A steel deck plate is bolted 2.5 mm above its frame, on rigid spacers. Fill that gap along one side of the vehicle, so that water and grit stay out and the plate doesn't drum. The same part, turned round, serves the other side; that makes 240 a year.

With x = 0 and y = 0 at the deck's middle, the frame's outer edge is at x ±625 and y 360. Its rim is 40 mm square tube, and three more such tubes run in from the rim at x -330, 0 and 330. All have 4 mm corner radii. Another seal already covers everything inside y 147.

Spacer sleeves, 12 mm in diameter, stand up through the rim at (-500, 340), (0, 340), (500, 340) and (±605, 260). Their holes in the tubes must be closed too. Welded frames are never quite flat. The pad has to stay put while the plate is lowered on.

The gap is fixed by hard spacers, so the filler has to be soft enough not to hold the plate off them. I use closed-cell EPDM foam, which doesn't soak up water. It has an adhesive back and stays on the frame during assembly.

At 4 mm thick it is squeezed by 1.5 mm, a little over a third. That reserve takes up waviness in the welded frame.

The pad is one comb-shaped piece, so the only joints along the rim that could leak are the two where its ends meet the other seal, on the front and rear tubes. Butt the foam up tight there when sticking it down. It covers the rim 36 mm wide, from the outer edge to where the tube's inner corner begins to round. The three arms over the inner tubes are 32 mm wide, the flat part of their tops. All end at y 147, against the other seal.

Five 12.5 mm holes fit round the sleeves with 0.25 mm to spare, so foam rings the openings in the tubes and keeps water from them. Corners beyond the inner edge have 4 mm radii, which tear less easily than sharp ones.

CAD program (CadQuery, mm):

```python
"""Deck pad. Soft foam on the rim and the outriggers of one side. The plate lies on it, and with the gasket it closes the deck's edge and the sleeves' holes."""

import cadquery as cq

SIDES = (-1, 1)
ENDS = (-1, 1)
HULL_HALF = 150
TUBE = 40
RAIL_Y = HULL_HALF - TUBE / 2
DECK_L = 1250
DECK_W = 720
DECK_TUBE_R = 4
DECK_GASKET_T = 4
GASKET_W = 34
DECK_PAD_T = DECK_GASKET_T
DECK_END_X, DECK_SIDE_Y = (DECK_L - TUBE) / 2, (DECK_W - TUBE) / 2
SIDE_SCREW_XS = (-500, 0, 500)
END_SCREW_YS = (-260, 260)
RIM_BOLTS = [(x, s * DECK_SIDE_Y) for s in SIDES for x in SIDE_SCREW_XS] + [(e * DECK_END_X, y) for e in ENDS for y in END_SCREW_YS]
DECK_SLEEVE_HOLE = 12.5
OUTRIGGER_XS = (-330, 0, 330)

inner, strip = RAIL_Y + GASKET_W / 2, TUBE - DECK_TUBE_R
opening = cq.Workplane("XY", origin=(0, inner, 0)).box(
    DECK_L - 2 * strip, DECK_W / 2 - strip - inner, DECK_PAD_T, centered=(True, False, False)
)
outriggers = (
    cq.Workplane("XY")
    .pushPoints([(x, inner) for x in OUTRIGGER_XS])
    .box(strip - DECK_TUBE_R, DECK_W / 2 - inner, DECK_PAD_T, centered=(True, False, False))
)
pad = (
    cq.Workplane("XY", origin=(0, inner, 0))
    .box(DECK_L, DECK_W / 2 - inner, DECK_PAD_T, centered=(True, False, False))
    .cut(opening)
    .union(outriggers)
    .edges("|Z")
    .filter(lambda e: e.Center().y > inner + 1)
    .fillet(DECK_TUBE_R)
    .faces(">Z")
    .workplane(origin=(0, 0, 0))
    .pushPoints([(x, y) for x, y in RIM_BOLTS if y > 0])
    .hole(DECK_SLEEVE_HOLE)
)

result = pad
```
